The charging end of a pocket instrument's case is open across the joint of its two halves, and this part closes it. The opening is 54×18 mm with R2 corners. Behind 1.3 mm of wall, a groove runs all round it, 57×21 mm and 1.4 mm wide; the halves close over the part from above and below.

Positions are from the opening's centre, seen from outside. A micro USB B socket sits 6 mm right and 2.4 mm up; allow 8×3.2 mm for its shell. The plug's hood, up to 10.6×8.5 mm, must be able to sink 1 mm into the part. A 3 mm charge lamp shows 6 mm left and 1.7 mm up.

The board takes the plug's forces, so expect only knocks here. We need 100,000 a year, at low cost.

A groove that closes round the part can hold it without screws, so the plate is a stepped ABS moulding: a 1 mm tongue layer, 56.6×20.8 mm, and a 1 mm panel, 53.6×17.8 mm, that fills the opening. That leaves 0.2 mm at each side and 0.1 mm above and below. The tongue reaches about 1.3 mm behind the wall all round.

The USB opening is 8.4×3.6 mm through the tongue layer. In front of it the panel is cut away over 11.2×9 mm, so the hood sinks in 1 mm with at least 0.25 mm to spare on each side. The lamp's hole is 3.4 mm.

All openings widen outwards by 1.5° a side. The plate is moulded lying flat, and the mould's pins draw straight out of them.

The part in CadQuery (millimetres):

```python
"""Port plate."""

import cadquery as cq

CASE_H = 27
SEAM_Z = CASE_H / 2
DRAFT = 1.5
PLATE_W, PLATE_H, PLATE_R = 54, 18, 2  # end openings
TONGUE = 1.5
TONGUE_T = 1
PANEL_T = 1
BOARD_T = 1.6
BOARD_TOP = 19
BOARD_Z = BOARD_TOP - BOARD_T
USB_X, USB_W, USB_H, USB_DROP = 6, 8.4, 3.6, 1.5  # opening for a micro USB B receptacle
PLUG_W, PLUG_H = 11.2, 9  # room for the 10.6 x 8.5 hood of a micro USB B plug
LAMP_X = -6
LAMP_D = 3
LAMP_DROP = 2.2
PLAY = 0.2  # gap at each side of the plate and round the lamp; half of it above and below the plate


def rounded_rect(width, height, radius):
    return cq.Sketch().rect(width, height).vertices().fillet(radius)


def make_end_plate():
    # a panel with a tongue all round
    tongue = (
        cq.Workplane("XY")
        .placeSketch(
            rounded_rect(PLATE_W + 2 * (TONGUE - PLAY), PLATE_H + 2 * TONGUE - PLAY, PLATE_R)
        )
        .extrude(TONGUE_T, taper=DRAFT)
    )
    panel = (
        cq.Workplane("XY", origin=(0, 0, TONGUE_T))
        .placeSketch(rounded_rect(PLATE_W - 2 * PLAY, PLATE_H - PLAY, PLATE_R))
        .extrude(PANEL_T, taper=DRAFT)
    )
    return tongue.union(panel)


usb_y = BOARD_Z - USB_DROP - SEAM_Z
lamp_y = BOARD_Z - LAMP_DROP - SEAM_Z

usb_opening = (
    cq.Workplane("XY", origin=(USB_X, usb_y, 0))
    .placeSketch(rounded_rect(USB_W, USB_H, 0.6))
    .extrude(TONGUE_T + PANEL_T, taper=-DRAFT)
)
lamp_opening = (
    cq.Workplane("XY", origin=(LAMP_X, lamp_y, 0))
    .circle(LAMP_D / 2 + PLAY)
    .extrude(TONGUE_T + PANEL_T, taper=-DRAFT)
)
plug_recess = (
    cq.Workplane("XY", origin=(USB_X, usb_y, TONGUE_T))
    .placeSketch(rounded_rect(PLUG_W, PLUG_H, 1))
    .extrude(PANEL_T, taper=-DRAFT)
)

result = make_end_plate().cut(usb_opening).cut(lamp_opening).cut(plug_recess)
```
